One removable hand crank drives a pasta machine through any of three like sockets.

Lengths run outward from the socket's mouth, along its axis.

- Socket: 7.2 mm bore, 12 mm deep, with two opposite keyways 10.4 mm across, 2.7 mm wide and 8.5 mm deep.
- Torque: up to 5 N·m, with no more than 60 N from the hand.
- Grip: a loose plastic handle parallel to the axis. It starts at 57 mm, and its closed end is at 117.5 mm. It turns on two 7.25 mm bores, at 57 to 60 mm and in the last 7.5 mm.
- A push-on washer for 7 mm rod holds the grip, at 72 mm.
- The machine's base reaches 11.5 mm and the table's edge 13.5 mm; the arm sweeps past both.
- Damp hands; full view.
- 100,000 cranks a year.

Socket, washer and grip all suit 7 mm rod, so I bend the whole crank from one length of S355 and chrome it. The hand limit asks for a radius of at least 5/60 = 83 mm; 105 mm brings the force down to 48 N.

With the hand at the grip's middle, 89 mm out, the full rod at the socket's mouth sees 126 MPa in bending and 74 MPa in torsion, about 180 MPa together. S355 yields at 355 MPa.

Both bends have a 12 mm centre-line radius, 1.7 diameters. The arm leaves the axis 29 mm out, clear of base and table, and leans outward by 14 mm. The second bend ends 3.5 mm before the grip, so the grip runs on straight rod. The rod stops 0.2 mm short of the grip's closed end.

A 2.48 mm cross hole, 6 mm from the tip, takes a pressed-in 2.5 × 10 mm pin. Its ends are the two lugs. The hole's section needs a fatigue test.

The part in FreeCAD (millimetres):

```python
"""Crank. Z runs outward along the socket's axis, and the socket's mouth is at Z = SOCKET_X, not at 0."""

import math

import FreeCAD as App
import Part
from FreeCAD import Vector

END_PLAY = 0.2
LEAD_IN = 0.5
SOCKET_X = 86.5
SOCKET_DEPTH = 12
CRANK_D = 7
CRANK_R = 105
CRANK_BEND = 12
CRANK_X, ELBOW_X, WRIST_X, GRIP_X = SOCKET_X - SOCKET_DEPTH, 115.5, 129.5, 143.5
LUG_HOLE = 2.48
LUG_L = 10
LUG_AT = 6
GRIP_L = 53
GRIP_CAP_L = 10.5
RECESS = 1
GRIP_FLOOR = GRIP_CAP_L - RECESS - 2
CRANK_END = GRIP_X + GRIP_L + GRIP_FLOOR - END_PLAY

# Each bend starts and ends one setback away from its corner
arm_angle = math.atan2(WRIST_X - ELBOW_X, CRANK_R)
half_bend = (math.pi / 2 - arm_angle) / 2
setback = CRANK_BEND * math.tan(half_bend)
dx = setback * math.cos(arm_angle)
dz = setback * math.sin(arm_angle)

# From the centre of the wrist's bend to the middle of its arc; the elbow's is the opposite
to_mid = Vector(math.cos(half_bend), 0, -math.sin(half_bend)) * CRANK_BEND
elbow_mid = Vector(CRANK_BEND, 0, ELBOW_X - setback) - to_mid
wrist_mid = Vector(CRANK_R - CRANK_BEND, 0, WRIST_X + setback) + to_mid

start = Vector(0, 0, CRANK_X)
elbow_start = Vector(0, 0, ELBOW_X - setback)
elbow_end = Vector(dx, 0, ELBOW_X + dz)
wrist_start = Vector(CRANK_R - dx, 0, WRIST_X - dz)
wrist_end = Vector(CRANK_R, 0, WRIST_X + setback)
end = Vector(CRANK_R, 0, CRANK_END)

crank_line = Part.Wire([
    Part.LineSegment(start, elbow_start).toShape(),
    Part.Arc(elbow_start, elbow_mid, elbow_end).toShape(),
    Part.LineSegment(elbow_end, wrist_start).toShape(),
    Part.Arc(wrist_start, wrist_mid, wrist_end).toShape(),
    Part.LineSegment(wrist_end, end).toShape(),
])

lug_hole = Part.makeCylinder(
    LUG_HOLE / 2, LUG_L, Vector(-LUG_L / 2, 0, CRANK_X + LUG_AT), Vector(1, 0, 0)
)

profile = Part.Wire([Part.makeCircle(CRANK_D / 2, start)])
crank = crank_line.makePipeShell([profile], True, False)
end_edges = [
    edge
    for face in crank.Faces
    if isinstance(face.Surface, Part.Plane)
    for edge in face.Edges
]
crank = crank.makeChamfer(LEAD_IN, end_edges)
crank = crank.cut(lug_hole)

result = crank
Part.show(result)
```
